- Holds spring-loaded punch pliers shut for storage. The user slides it off over the nose after a light squeeze, and keeps it for next time.
- It surrounds two jaws, each 10 mm thick, whose backs slope inward by 1.5° from the middle to both sides and end in edges rounded to 0.3 mm. The surfaces it holds are 40.4 mm apart when fully squeezed. They should rest at about 41 mm, so that a squeeze frees it.
- The spring pushes the jaws apart with 53 N there.
- On one side it must pass through a throat 4.5 mm high, open toward the nose. A punch 5 mm across stands in that throat, with 7 mm of throat left in front of it.
- Drawer, shop hook or damp toolbox.
- 100,000 a year, at next to no cost.

A bent wire is the cheapest thing that fits the throat. At 1.6 mm it passes easily and leaves room in front of the punch.

The loop is 41.0 mm long inside, so the jaws rest 0.6 mm short of fully shut. That 0.6 mm is what a squeeze gives back to free it. Inside it is 11.6 mm wide, 0.8 mm clear of the jaws on each side.

The ends simply butt in the middle of one short side, with a 0.2 mm gap and no weld. Each half then holds 26.5 N as a cantilever. Even with all of it at the very end, 6.5 mm out, the wire sees 26.5 × 6.5/0.40 = 430 MPa. Soft wire would open up, so it is hard-drawn spring steel, zinc plated.

Four bends on a wire former, 2.4 mm in radius at the wire's centre, complete it. Their inside, 1.6 mm in radius, just clears the jaws' sloped and rounded edges.

The model, in CadQuery:

```python
"""Keeper loop."""

import cadquery as cq

BACK_Y = 20.5
KEEPER_WIRE = 1.6
KEEPER_R = 2.4
KEEPER_Z = 6.6
KEEPER_GAP = 0.2
KEEPER_Y = BACK_Y + KEEPER_WIRE / 2

y, z, end = KEEPER_Y, KEEPER_Z, KEEPER_GAP / 2
r = KEEPER_R

path = (
    cq.Workplane("YZ")
    .moveTo(-y, end)
    .lineTo(-y, z - r)
    .tangentArcPoint((r, r))
    .lineTo(y - r, z)
    .tangentArcPoint((r, -r))
    .lineTo(y, -z + r)
    .tangentArcPoint((-r, -r))
    .lineTo(-y + r, -z)
    .tangentArcPoint((-r, r))
    .lineTo(-y, -end)
    .wire()
)

keeper = (
    cq.Workplane("XY", origin=(0, -y, end))
    .circle(KEEPER_WIRE / 2)
    .sweep(path)
)

result = keeper
```
